Three motor leads leave a potted stator through its wall, and they need a piece that holds liquid resin in while it cures and protects the leads from sharp bending afterwards. Quantity is 3,000 a year, for salt water and sun.

The wall is round, from 21.5 to 25 mm from the motor's axis. It has a notch 17 mm wide, open at the top, with its floor 3 mm above the mounting face and 2 mm corner radii. Inside the wall, a pocket floor lies at 9 mm, cut through by the notch. The leads, 3.5 mm across and 5 mm apart, run out at 7 mm. They come down into the notch from above with the piece already on them. Heat-shrink sleeves on the leads, 4.3 mm thick, end 21.4 mm from the axis; the resin should grip about 10 mm of bare jacket beyond that. A rotor turns above 13.5 mm. The resin is poured to 46.6 mm, in a split sleeve that also shuts the notch above the piece.

The resin has to seal on the jackets themselves, so the piece is mainly a soft mould for it. A hollow, 15 × 5.2 mm, runs out to 31.5 mm from the axis and gives the resin 10 mm of each jacket. Beyond it, three 3.3 mm holes squeeze the 3.5 mm leads and stop the resin from running out.

EPDM stands salt water and sunlight, and it is pressed in a mould with a slide for the hollow. The neck is 17.4 mm wide, 0.2 mm tight on each side of the notch, and rounded to match its floor. Flanges 1 mm proud sit outside the wall and, above the pocket floor, inside it, so the piece can't slide either way before the pour. The top stays at 12 mm, below the rotor. The body runs on to 36 mm as a bend guard, its last 4.5 mm solid rubber round the leads.

CAD program (build123d, mm):

```python
"""Lead grommet."""

from functools import cache
from build123d import *

CAN_D = 50
BASE_H = 13
FLOOR = 9
POCKET_D = 43  # holds the coils' ends and the resin
LEAD_D, LEAD_PITCH, LEAD_Z = 3.5, 5, 7  # 12 AWG tinned copper in a polyurethane jacket, to which the resin bonds; they run out toward +Y
EXIT_W = 17
EXIT_H = 8
EXIT_CORNER = 2
GROMMET_IN, GROMMET_FACE, GROMMET_OUT = 18, 26.5, 36  # from the axis
HOLLOW_W, HOLLOW_H, RESIN_END = 15, 5.2, 31.5  # the grommet is hollow so far; the resin in it grips 10 of each jacket past the sleeve
GROMMET_FLANGE, GROMMET_ROUND = 1, 0.5
GROMMET_SQUEEZE = 0.2  # on each side of the notch
GROMMET_HOLE = LEAD_D - 0.2  # tight on the jackets, it holds the resin in
LEADS = (-1, 0, 1)


def half_section(*corners):
    """A section to revolve about z, from corners (diameter, height)."""
    return Face(Wire.make_polygon([(d / 2, 0, z) for d, z in corners]))


def across_leads(y):
    """The plane square to the leads at y; its normal points away from the motor."""
    return Plane(origin=(0, y, LEAD_Z), x_dir=(1, 0, 0), z_dir=(0, 1, 0))


@cache
def grommet_body():
    """The grommet without its hollow and holes; its two flanges take the base's wall between them. The motor's axis is its z axis."""
    neck_w, flange_w, flange_h = EXIT_W + 2 * GROMMET_SQUEEZE, EXIT_W + 2 * GROMMET_FLANGE, EXIT_H + 2 * GROMMET_FLANGE
    with BuildPart() as body:
        with BuildSketch(across_leads(GROMMET_IN)):  # flanges
            RectangleRounded(flange_w, flange_h, GROMMET_FLANGE)
        extrude(amount=GROMMET_FACE - GROMMET_IN)
        fillet(body.faces().sort_by(Axis.Y)[-1].edges(), GROMMET_ROUND)
        revolve(half_section((0, 0), (CAN_D, 0), (CAN_D, BASE_H), (POCKET_D, BASE_H), (POCKET_D, FLOOR), (0, FLOOR)), Axis.Z, mode=Mode.SUBTRACT)
        with BuildSketch(across_leads(GROMMET_IN)) as neck:  # as moulded, round at the notch's floor
            Rectangle(neck_w, EXIT_H)
            fillet(neck.vertices().group_by(Axis.Y)[-1], EXIT_CORNER)
        extrude(amount=GROMMET_FACE - GROMMET_ROUND - GROMMET_IN)
        with BuildSketch(across_leads(GROMMET_FACE)):  # bend guard
            RectangleRounded(neck_w, EXIT_H, EXIT_CORNER)
        extrude(amount=GROMMET_OUT - GROMMET_FACE)
        fillet(body.faces().sort_by(Axis.Y)[-1].edges(), GROMMET_ROUND)
    return body.part


@cache
def grommet_hollow():
    with BuildPart() as hollow:
        with BuildSketch(across_leads(GROMMET_IN)):
            SlotOverall(HOLLOW_W, HOLLOW_H)
        extrude(amount=RESIN_END - GROMMET_IN)
    return hollow.part


@cache
def make_lead_grommet():
    body, hollow = grommet_body(), grommet_hollow()
    with BuildPart() as grommet:
        add(body)
        add(hollow, mode=Mode.SUBTRACT)
        with BuildSketch(across_leads(RESIN_END)):
            with GridLocations(LEAD_PITCH, 0, len(LEADS), 1):
                Circle(GROMMET_HOLE / 2)
        extrude(amount=GROMMET_OUT - RESIN_END, mode=Mode.SUBTRACT)
    return grommet.part


result = make_lead_grommet()
```
